One of two folding blades on a drone rotor that turns clockwise, seen from above.

- Hinge: an upright bolt 34 mm from the shaft, in a steel sleeve of 9.9 outside. Two plates 12 apart hold it, with a 1 mm friction washer, 28 across, on each side of the blade.
- The next rotor's shaft is 1138 mm away and has blades of the same length; keep at least 30 mm between tips.
- The pair lifts 126 N in hover at about 2200 rpm, and 250 N at most. Design for 3300 rpm.
- In forward flight each blade flaps once a turn, with up to 3.4 N m at its root.
- Grit, rain, sun. Users replace damaged blades, so they must be cheap and alike.
- 8,000 a year.

Hover power falls as diameter grows, so I use nearly all the room: 512 mm from the bolt, for a 1092 mm rotor with 46 mm between tips. The chord is widest, 80 mm, at a quarter of the length. Pitch falls from 17 degrees there to 6 at the tip, as the speed rises.

Moulded in PA6-GF30, a blade weighs about 0.14 kg, centred 226 mm from the shaft. At 3300 rpm (346 rad/s) it pulls with 3.8 kN. The 34 mm root boss is 10 thick, and a solid ring surrounds the sleeve, 4.45 mm wide at its sides: 3800 / (2 x 4.45 x 10) = 43 MPa.

Outside that ring, pockets thin the boss so that it cools evenly. Toward the blade they become six narrow slots, whose closer spokes lead the flapping into the ring, 3.55 mm wide there. The shank is flat and full there, and fades into the airfoil within 80 mm. Gating at the root lays the fibres along the pull.

The model, in build123d:

```python
"""CW blade."""

import functools
import math
from collections import namedtuple
from build123d import *

Z = Vector(0, 0, 1)
BOTH = (1, -1)
Round = namedtuple("Round", "d u v", defaults=(0, 0))


def cos(degrees):
    return math.cos(math.radians(degrees))


def tan(degrees):
    return math.tan(math.radians(degrees))


PROP_D = 1092
BLADE_BOLT_R = 34
ROOT_D = 34
ROOT_T = 10
SLEEVE_D = 10
ROOT_POCKET = [(9.5, -3.1), (14, -5), (14, 5), (9.5, 3.1)]  # the ring inside the pockets carries the blade's pull round the sleeve
ROOT_SLOT, ROOT_SLOT_DEPTH, ROOT_SLOTS, ROOT_SLOTS_ARC = [(8.6, -1), (15.2, -2.3), (15.2, 2.3), (8.6, 1)], 2.2, 6, 112  # over the shank, twice as many spokes lead its bending into the ring
BLADE_L = PROP_D / 2 - BLADE_BOLT_R
BLADE_ROWS = [  # from the bolt, leading edge, trailing edge, pitch angle, thickness, rise, and near the root the weight of the shank's section
    (6, 15.5, -15.5, 0, 4.8, 0, 1), (22, 18, -18, 1, 6, 0, 1), (45, 22, -28, 10, 6, 1, 0.7), (80, 26, -44, 17, 5.8, 2), (130, 28, -52, 17, 5.4, 3), (200, 26, -48, 13.5, 4.8, 4),
    (280, 22, -41, 10.5, 4.2, 6), (360, 17, -34, 8.5, 3.5, 9), (430, 12, -28, 7, 2.9, 12), (485, 5, -23, 6.5, 2.3, 15), (BLADE_L, -6, -20, 6, 1.6, 17)]
AIRFOIL = [(0, 0), (0.03, 0.36), (0.1, 0.74), (0.3, 1), (0.55, 0.84), (0.8, 0.45), (0.92, 0.19), (1, 0)]  # along the chord, share of the thickness
BLADE_SHANK = [0, 0.56, 0.92, 1, 0.98, 0.94, 0.72, 0]  # the shank's shares: it is flat and full, to bear the blade's flapping
CAMBER, TRAILING_LAND = 0.03, 0.7


def turns(corners):
    """Each corner's point, radius, way in, way out and angle, positive to the left."""
    points = [Vector(c[0], c[1]) for c in corners]
    for k, c in enumerate(corners):
        a, b = (points[k] - points[k - 1]).normalized(), (points[(k + 1) % len(points)] - points[k]).normalized()
        yield points[k], c[2] if len(c) > 2 else 0, a, b, math.degrees(math.atan2(a.cross(b).Z, a.dot(b)))


def inset(shape, by):
    if isinstance(shape, Round):
        return shape._replace(d=shape.d - 2 * by)
    hand, corners = math.copysign(1, sum(t[4] for t in turns(shape))), []
    for point, r, a, b, angle in turns(shape):
        moved = point + Z.cross(a + b).normalized() * (hand * by / cos(angle / 2))
        corners.append((moved.X, moved.Y, r and max(r - by * math.copysign(1, angle * hand), 0.2)))
    return corners


def arcs(corners):
    """Start, middle, end and signed radius of each corner's fillet."""
    for point, r, a, b, angle in turns(corners):
        run = r * tan(abs(angle) / 2)
        middle = point + (b - a).normalized() * (r / cos(angle / 2) - r) if r else point
        yield point - a * run, middle, point + b * run, math.copysign(r, angle)


def sketch(plane, shape):
    if isinstance(shape, Round):
        return Face(Wire.make_circle(shape.d / 2, Plane((shape.u, shape.v, 0)))).moved(plane.location)
    fillets, edges = list(arcs(shape)), []
    for (start, middle, end, r), following in zip(fillets, fillets[1:] + fillets[:1]):
        if r:
            edges.append(Edge.make_three_point_arc(start, middle, end))
        if (following[0] - end).length > 1e-5:
            edges.append(Edge.make_line(end, following[0]))
    return Face(Wire(edges)).moved(plane.location)


def at_z(z=0):
    """Sketch plane with u = x and v = y."""
    return Plane.XY.offset(z)


def pad(plane, height, *shapes, draft=0, back=0, edge=0, mode=Mode.ADD):
    """Extrudes outlines by height, and the other way by back; with draft they narrow away from the plane, and edge rounds their far end."""
    levels = sorted({-back, height, 0} if draft else {-back, height})
    if draft:
        bodies = [Solid.make_loft([sketch(plane.offset(h), inset(s, abs(h) * tan(draft))).outer_wire() for h in levels], True) for s in shapes]
    else:
        bodies = [Solid.extrude(sketch(plane.offset(levels[0]), s), plane.z_dir * (levels[1] - levels[0])) for s in shapes]
    if edge:
        bodies = [body.fillet(edge, body.faces().sort_by(Axis(plane.origin, plane.z_dir * height))[-1].edges()) for body in bodies]
    add(bodies, mode=mode)


def pocket(plane, height, *shapes, draft=0, back=0, edge=0):
    pad(plane, height, *shapes, draft=draft, back=back, edge=edge, mode=Mode.SUBTRACT)


def blade_section(x, lead, trail, pitch, thick, rise, shank=0):
    def surface(side):
        points = []
        for (along, slim), full in zip(AIRFOIL, BLADE_SHANK):
            y, share = lead + (trail - lead) * along, slim + shank * (full - slim)
            arch = 4 * CAMBER * (lead - trail) * along * (1 - along) * min(pitch / 6, 1)
            points.append(Vector(x, y, rise + y * tan(pitch) + arch + side * (share * thick + along * TRAILING_LAND) / 2))
        return Edge.make_spline(points, parameters=[along for along, _ in AIRFOIL])
    upper, lower = surface(1), surface(-1)
    return Wire([upper, Edge.make_line(upper @ 1, lower @ 1), lower])


def blade_foil():
    return Solid.make_loft([blade_section(*row) for row in BLADE_ROWS])


def blade_root():
    with BuildPart() as part:
        pad(at_z(), ROOT_T / 2, Round(ROOT_D), back=ROOT_T / 2, draft=2)
        pocket(at_z(), ROOT_T, Round(SLEEVE_D + 0.1), back=ROOT_T)
        for s in BOTH:
            with PolarLocations(0, 5, 90, 180, endpoint=True):
                pocket(at_z(s * ROOT_T / 2), -s * 3, ROOT_POCKET, draft=3)
            with PolarLocations(0, ROOT_SLOTS, -ROOT_SLOTS_ARC / 2, ROOT_SLOTS_ARC, endpoint=True):
                pocket(at_z(s * ROOT_T / 2), -s * ROOT_SLOT_DEPTH, ROOT_SLOT, draft=3)
    return part.part


@functools.cache
def make_ccw_blade():
    with BuildPart() as part:
        add(blade_foil())
        add(blade_root())
    return part.part


piece = make_ccw_blade()
about = Plane.XZ

with BuildPart() as part:
    add(piece)
    mirror(about=about, mode=Mode.REPLACE)

result = part.part
```
